To lower the pad of a gym bench, the user pulls a spring-loaded pin with two or three fingers, often without looking. This is the handle on that pin. The pin has an 11.7 mm shoulder 1 mm outside the face of a 24 mm hexagonal cap. From there its M10 × 1.5 end is 14 mm long, the first 2.5 mm of it an undercut without thread; the handle turns onto it up to the shoulder and stays there. The pull is 8 mm long and rises to 26 N. Hands are sweaty, and the handle must stand out by its colour. 500 benches a year use one each, and other benches in the range can share it.

Fingers need something to hook behind, so this is a mushroom: a 42 mm head on a 22 mm neck, 33 mm long in all. With the neck's end 1 mm off the cap, 25 mm is left between cap and rim for the fingers. The back of the head is hollowed 6 mm deep round the neck. That gives the fingertips a lip to hold and keeps the head's wall at 3 mm. The neck's wall is thicker, 4.4 mm where it joins the head, so a shallow ring of sink can show on the front. It only affects the looks, and a fine texture on that face of the mould hides most of it.

The material is ABS, injection moulded in yellow right through, so wear does not show. Sharing the part across the range helps to justify the mould.

A thread in ABS would be the weak point. The neck has a 14 mm bore, slightly tapered, for a 15 mm brass insert pressed in hot, with 3.6 mm of wall round it at the mouth and 4 mm at its inner end. The head's front edge is rounded to 4.5 mm for the palm.

The model, in CadQuery:

```python
"""Knob. Along Z from the neck's end; the head is hollow behind, for the fingers."""

import cadquery as cq

KNOB_D, KNOB_L, KNOB_RIM, NECK_D = 42, 33, 9, 22
KNOB_WALL = 3
INSERT_D = 14
INSERT_TAPER = 0.025

r, neck, rim, under = KNOB_D / 2, NECK_D / 2, KNOB_L - KNOB_RIM, KNOB_L - KNOB_WALL
knob = (
    cq.Workplane("XZ")
    .polyline([
        (INSERT_D / 2, 0), (neck - 0.4, 0), (neck, under), (r - KNOB_WALL - 0.2, under), (r - KNOB_WALL, rim), (r, rim), (r - 0.3, KNOB_L),
        (0, KNOB_L), (0, under), ((INSERT_D - INSERT_TAPER * under) / 2, under),
    ])
    .close()
    .revolve(360, (0, 0, 0), (0, 1, 0))
)
knob = knob.edges(">Z").fillet(4.5)
knob = (
    knob.edges("%CIRCLE")
    .filter(lambda e: abs(e.Center().z - under) < 0.01 and e.radius() > neck - 1)
    .fillet(1.5)
)

result = knob
```
